- Joins the drive wheel of a pallet truck to its axle.
- Datum: the wheel's middle plane, z toward the gearbox.
- Axle: 28 mm, with an 8 x 7 x 63 key set 4 mm deep. Its shoulder is at z = 22.5; a spacer sleeve of 33 mm presses from z = -55. The hub is clamped between them.
- Wheel: cast iron, bore 45, web 12 thick at the middle plane, five 11 mm holes on an 80 mm circle. Inside the rim there is 166 mm.
- The wheel comes off toward -z with the hub left in place, and its M10 x 25 screws are turned from that side.
- Torque: 300 N m driving, 450 N m braking. Radial load: 6.6 kN.
- Damp floors.
- 200 a year.

Braking sets the material. 450 N m on a 14 mm radius is 32 kN. The key bears on 55 x 3 mm of hub, about 195 MPa, which steel such as S355 takes and common aluminium doesn't for long.

The hub is a sleeve with a flange, turned from S355 so that bore, pilot and flange face come from one set-up and the wheel runs true. It fills the 77.5 mm between shoulder and spacer.

The pilot is 44.95 mm for the wheel's 45 bore. It runs plain to the -z end, so the wheel slides straight off. Beside the keyway 5 mm of wall remain.

The flange face is at z = 6, against the web. It is 104 mm across and 16.5 thick, with five M10 threads. The screws pass 12 mm of web and hold 13 mm. By friction each must carry 450/0.04/5 = 2.3 kN. At a friction coefficient of 0.15 between clean faces that takes 2.3/0.15 = 15 kN of clamp; an M10 of class 8.8 gives about 27 kN when tightened to 48 N m, so they must be tightened to that. Black oxide leaves the fits as they are, but by itself it hardly stops rust: on damp floors the hub must be kept oiled, and its flange face wiped clean before the wheel goes on.

The model, in OpenSCAD:

```openscad
// Wheel hub. The wheel slides on from -z and is bolted to the flange.

$fn = 180;
eps = 0.01;

WHEEL_BORE = 45;
WHEEL_WEB = 12;
WHEEL_SCREWS = [for (k = [0:4]) 40 * [cos(72 * k), sin(72 * k)]];
HUB_BORE = 28;
HUB_ENDS = [-55, 22.5];
HUB_FLANGE = 104;

// DIN 6885 keyway in a hub, on +x.
module keyway(width, to, z0, z1) {
    translate([0, -width / 2, z0 - eps])
        cube([to, width, z1 - z0 + 2 * eps]);
}

KEY_RISE = 3.3;
HUB_KEYWAY = [8, HUB_BORE / 2 + KEY_RISE];

near = HUB_ENDS[0];
far = HUB_ENDS[1];
pilot = WHEEL_BORE - 0.05;
face = WHEEL_WEB / 2;
chamfer = 0.5;
pilot_chamfer = 1;

module body() {
    rotate_extrude()
        polygon([
            [HUB_BORE / 2, near + chamfer],
            [HUB_BORE / 2 + chamfer, near],
            [pilot / 2 - pilot_chamfer, near],
            [pilot / 2, near + pilot_chamfer],
            [pilot / 2, face],
            [HUB_FLANGE / 2 - chamfer, face],
            [HUB_FLANGE / 2, face + chamfer],
            [HUB_FLANGE / 2, far - chamfer],
            [HUB_FLANGE / 2 - chamfer, far],
            [HUB_BORE / 2 + chamfer, far],
            [HUB_BORE / 2, far - chamfer]
        ]);
}

difference() {
    body();
    keyway(HUB_KEYWAY[0], HUB_KEYWAY[1], near, far);
    for (p = WHEEL_SCREWS)
        translate([p[0], p[1], face - eps])
            cylinder(d = 10, h = far - face + 2 * eps);
}
```
